Two tail panels lean together like a roof, and this piece joins them at the ridge. Each panel slopes at 34° to the horizontal.

Datum: the leading edge at the ridge, where the panels' middle planes meet. Each panel stops 19.8 mm short of it, measured along its slope. The panels are 138 mm deep and 15 mm thick, with a rounded nose and a thin trailing edge.

From each end face stand, at mid-thickness:
- a carbon tube Ø10, 22 mm behind the leading edge, 13 mm out
- a rod Ø4, 72 mm behind it, 10 mm out
- the tip of a Ø3 hinge pin, 100 mm behind it, 1 mm out and turning

The air loads each panel with up to 20 N, which bends the joint by about 1.7 N m. It sits high and far aft on the aircraft, so grams matter. The panels are never parted again. Ten a year.

The piece is a short length of tail section, mitred at the ridge, with holes at two angles and a hollow inside. For ten a year that is a powder-printing job in PA12.

The seats for the carbon tubes are 10.3 in diameter and 13.5 deep. Because the halves meet at an angle, the two seats come closest at their lower edges, where about 2.3 mm of nylon is left on each side of the ridge's middle plane. The tube's 13 mm grip turns 1.7 N m into a couple of about 200 N, some 3 MPa on the nylon on average and 6 MPa at the ends of the grip. The 4 mm rod, 50 mm further aft, stops a panel from twisting on its tube.

The front stays solid around the tubes. Behind them the body is hollow with 1.2 mm skins, 2 mm end walls and a sleeve round each rod. A slot in each end wall opens the hollow, so the loose powder comes out. A 4.5 mm hole keeps the hinge pin's tip free.

The model, in build123d:

```python
"""Apex connector."""

import math
from collections import namedtuple
from build123d import *

BOOM_X, BOOM_Z = 605, 321
TAIL_Y, TAIL_CHORD, TAIL_THICK, TAIL_SLOPE = 1100, 138, 15, 34
TAIL_STUB, TAIL_LENGTH, TAIL_HINGE = 30, 680, 100
APEX_STUB = BOOM_X / math.cos(math.radians(TAIL_SLOPE)) - TAIL_STUB - TAIL_LENGTH
APEX_Z = BOOM_Z + BOOM_X * math.tan(math.radians(TAIL_SLOPE))
PRINT_WALL = 1.2
END_WALL = 2
BOND = 0.15
NOSE_HEIGHT, CAMBER, FLAT_FROM, EDGE = 0.03, 0.21, 0.3, 1.2
TAIL_FLAT_FROM = 0.2


def wing_foil(u, chord, upper):
    """Height over the flat underside at the share u of the chord."""
    if upper:
        return chord * (1 - u) * (NOSE_HEIGHT + CAMBER * math.sqrt(u)) + EDGE * u
    return chord * NOSE_HEIGHT * max(0, 1 - math.sqrt(u / FLAT_FROM)) ** 3


def tail_foil(u, chord, upper):
    aft = max(0, (u * chord - TAIL_HINGE) / (chord - TAIL_HINGE))
    half = TAIL_THICK / 2 * (1 - max(0, 1 - math.sqrt(u / TAIL_FLAT_FROM)) ** 2) - (TAIL_THICK - EDGE) / 2 * aft
    return TAIL_THICK / 2 + (half if upper else -half)


Panel = namedtuple("Panel", "name surface sides place length nose tail foil hinge pin_z")
TAIL = Panel("Tail", "Ruddervator", ("right", "left"), Location((-BOOM_X, TAIL_Y, BOOM_Z), (0, -TAIL_SLOPE, 0)) * Pos(TAIL_STUB, 0, -TAIL_THICK / 2),
             TAIL_LENGTH, (0, 0), (TAIL_CHORD, TAIL_CHORD), tail_foil, TAIL_HINGE, TAIL_THICK / 2)
TAIL_SPAR_D, TAIL_SPAR_Y, TAIL_SPIGOT, TAIL_DOWEL_Y = 10, 22, 13, 72
DOWEL_D = 4
DOWEL_L = 20
HINGE_PIN_D = 3
TAIL_LANE = (34, 60)


def block(x0, x1, y0, y1, z0, z1):
    return Solid.make_box(x1 - x0, y1 - y0, z1 - z0, Plane((x0, y0, z0)))


def rod(d, start, end):
    way = Vector(end) - Vector(start)
    return Solid.make_cylinder(d / 2, way.length, Plane(Vector(start), z_dir=way))


def lines(*points):
    return [Edge.make_line(a, b) for a, b in zip(points, points[1:])]


def edges_at(panel, x):
    """Leading and trailing edge of a panel at x."""
    return [a + (b - a) * x / panel.length for a, b in (panel.nose, panel.tail)]


def flank(foil, x, nose, tail, upper, end, inset=0.0, rim=0.0):
    """The edges of one side of an aerofoil, from its nose back to y = end."""
    chord, way = tail - nose, (1 if upper else -1)
    curved = foil is wing_foil and upper
    last = (end - nose) / chord if curved else FLAT_FROM if foil is wing_foil else TAIL_FLAT_FROM
    at = lambda s: Vector(x, nose + chord * s * s, foil(s * s, chord, upper))
    points = []
    for k in range(13):
        s = math.sqrt(last) * k / 12
        t = (at(s + 1e-7) - at(s)).normalized()
        points.append(at(s) + (Vector(0, t.Z * (k < 12), -t.Y) * (way * inset) if k else Vector(0, inset, way * rim)))
    corners = [] if curved else [y for y in (TAIL_HINGE,) if foil is tail_foil and y < end] + [end]
    straight = [Vector(x, y, foil((y - nose) / chord, chord, upper) - way * inset) for y in corners]
    return [Edge.make_spline(points, parameters=list(range(13))), *lines(points[-1], *straight)]


def aerofoil(foil, x, nose, tail, inset=0.0, end=None):
    top, under = (flank(foil, x, nose, tail, upper, end or tail, inset) for upper in (True, False))
    return Wire([*top, Edge.make_line(top[-1] @ 1, under[-1] @ 1), *under])


def plank(panel, x0, x1, inset=0.0, end=None):
    """A length of a panel's root section."""
    return Solid.extrude(Face(aerofoil(panel.foil, x0, *edges_at(panel, 0), inset, end)), (x1 - x0, 0, 0))


def pin_relief(panel, x):
    """Room for the tip of a hinge pin in the piece next to a panel's end."""
    return rod(HINGE_PIN_D + 1.5, (x - 4, panel.hinge, panel.pin_z), (x + 4, panel.hinge, panel.pin_z))


def tail_end_holes(x, way, lane_depth):
    """Seats for a tail panel's spar and dowel, the powder slot between them, and the hole for the hinge pin's tip, in the panel's frame."""
    at = lambda depth, y: (x + way * depth, y, TAIL.pin_z)
    lane = block(*sorted((x, x + way * lane_depth)), *TAIL_LANE, TAIL.pin_z - 4, TAIL.pin_z + 4)
    return [rod(TAIL_SPAR_D + 2 * BOND, at(0, TAIL_SPAR_Y), at(TAIL_SPIGOT + 0.5, TAIL_SPAR_Y)), rod(DOWEL_D + 2 * BOND, at(0, TAIL_DOWEL_Y), at(DOWEL_L / 2 + 0.5, TAIL_DOWEL_Y)), lane, pin_relief(TAIL, x)]


def tail_end_room(x, way, depth):
    """The hollow behind the spar's seat, with a sleeve round the dowel."""
    at = lambda depth: (x + way * depth, TAIL_DOWEL_Y, TAIL.pin_z)
    room = plank(TAIL, *sorted((x + way * END_WALL, x + way * depth)), PRINT_WALL, TAIL_CHORD - 8)
    return room.split(Plane.XZ.offset(-TAIL_SPAR_Y - TAIL_SPAR_D), Keep.BOTTOM) - rod(2 * DOWEL_D, at(0), at(DOWEL_L / 2 + END_WALL))


panel = Pos(0, -TAIL_Y, -APEX_Z) * TAIL.place
with BuildPart() as part:
    add(panel * plank(TAIL, TAIL_LENGTH, TAIL_LENGTH + 2 * APEX_STUB))
    split(bisect_by=Plane.YZ, keep=Keep.BOTTOM)
    add([panel * hole for hole in tail_end_holes(TAIL_LENGTH, 1, APEX_STUB - 4)], mode=Mode.SUBTRACT)
    add(panel * tail_end_room(TAIL_LENGTH, 1, 2 * APEX_STUB), mode=Mode.SUBTRACT)
    mirror(about=Plane.YZ)

result = part.part
```
